The middle one of three upright limbs in a transformer core carries the flux of one phase. Its coil is lowered over it before the top yoke is fitted.

- The coil gives 6.42 V a turn at 50 Hz. Keep the flux density at 1.7 T or less, and the losses low: the whole core may lose 650 W.
- The coil's opening is 124 × 175 mm, with corners of 39 mm radius. The limb's middle lies 85 mm from its front and 90 mm from its rear. Packings need 2 mm on every side.
- The two yokes' middle lines are 600 mm apart. Yokes are built of the same sheet, in the same steps as the limb, with 90° vees that reach their middle lines. In alternate layers the vees lie 4 mm to the left and to the right.
- The joints must overlap, so that the flux needn't cross an open gap.
- Under oil, up to 100 °C.
- 1,500 a year.

Low loss decides the material: grain-oriented steel, 0.27 mm thick, with its grain along the limb. Straight strips are sheared to length with 45° points and stacked.

The opening has round corners, so the stack is stepped in five widths: 120, 110, 90, 70 and 50 mm, 166 mm deep in all. Every corner stays at least 1.6 mm inside the curve. The steps hold 180 cm², about 175 cm² of it steel, which gives 6.42 / (4.44 × 50 × 0.0175) = 1.65 T. A plain block of 110 × 126 mm would fit too, but at 2.1 T it would saturate.

Each sheet is 600 mm long from point to point, and the points enter the yokes' vees. They are cut 4 mm off centre, to opposite sides at top and bottom, and the layers alternate. Neighbouring joints are thus 8 mm apart, and the flux passes each one through the sheets beside it. The mitres also let it turn the corner with little travel across the grain.

CAD program (CadQuery, mm):

```python
"""Middle limb. Its points are cut off centre, to meet the vees of the shifted yoke sheets."""

import cadquery as cq

PACKETS = [(120, 102), (110, 126), (90, 148), (70, 160), (50, 166)]  # sheet width, and the stack out to that packet
YOKE_PITCH = 600
LAP, BOOK_T = 8, 13  # the sheets overlap at each mitre; they change sides pair by pair, and are drawn in thicker books
SIDES = (-1, 1)


def books():
    """Each book of sheets: half their width, how far to the right of centre their lower points lie, and the book's middle plane and thickness."""
    inner, shift = 0, LAP / 2
    for width, stack in PACKETS:
        count = max(1, round((stack / 2 - inner) / BOOK_T))
        thickness = (stack / 2 - inner) / count
        for _ in range(count):
            for s in SIDES:
                plane = cq.Workplane("XZ").workplane(offset=s * (inner + thickness / 2))
                yield width / 2, s * shift, plane, thickness
            inner, shift = inner + thickness, -shift


h = YOKE_PITCH / 2
piece = cq.Workplane("XY")
for w, shift, plane, thickness in books():
    foot = [(-w, w + shift - h), (shift, -h), (w, w - shift - h)]
    book = plane.polyline(foot + [(-x, -z) for x, z in foot]).close().extrude(thickness / 2, both=True)
    piece = piece.union(book)

result = piece
```
